Crews will want to clamp cameras and tools to the rover's roof. Give them a fixing point with an M12 thread.

The roof sheet is 2 mm aluminium, too thin to thread. Near each side it has a flat strip 54 mm wide between the roof's seam and the start of the bend, and the part must stay on that strip. Along the vehicle there is no limit. Take 300 N sideways, 150 mm above the roof. It is never used for lifting. Three per vehicle, six a year, out in full sun and cold.

The thread needs depth that the sheet cannot give, so a block on top of it supplies 20 mm, or 1.7 times the screw's diameter.

I saw it from 40 x 20 mm bar in 6061, drill it through and tap it M12. Six blocks a year deserve nothing more elaborate.

At 40 mm wide it leaves 14 mm of the flat strip for the weld beads. Its length of 180 mm runs along the vehicle and spreads the load into the thin sheet. The side load tips it with 300 N x 0.15 m = 45 N m. Across 40 mm that is 1.1 kN on each long weld, or 6 N per millimetre.

The welds bear that, but the sheet beside them would not. Shared between the two long sides, 45 N m is 125 N mm on each millimetre of a 2 mm sheet, which would bend it to 188 MPa; 5052 softened by welding yields at about 90. So no block relies on the sheet alone. A 45 mm tube of the cab's frame crosses under the roof's front edge and another under its rear edge. Two of the threads stand 85 mm behind the front edge, and the third 95 mm ahead of the rear edge. A 125 mm block with its thread in the middle would end 22.5 mm short of the edge at the front and 32.5 mm short at the rear. So the block reaches 85 mm forward of its thread and 95 mm back, and one shape serves all three places. The end that is flush with the roof's edge is welded to the tube with a 7 mm fillet. The first 2 mm only climb the edge of the sheet, which leaves 5 mm on the block. Across 40 mm these carry the whole 45 N m at 48 MPa, against about 105 at yield for welded 6061.

The model, in CadQuery:

```python
"""Roof pad. Takes a camera or a tool clamp; the vehicle is lifted and held by the four blocks in its belly."""

import cadquery as cq

CENTRE = [(0, 0)]

block = (
    cq.Workplane("XY")
    .box(180, 40, 20, centered=(False, True, False))
    .translate((-85, 0, 0))  # x toward the tail: a front block's short end, or the rear one's long end, is welded to the tube under the roof's edge
)
holes = cq.Workplane("XY").pushPoints(CENTRE).circle(12 / 2).extrude(20)

result = block.cut(holes)
```
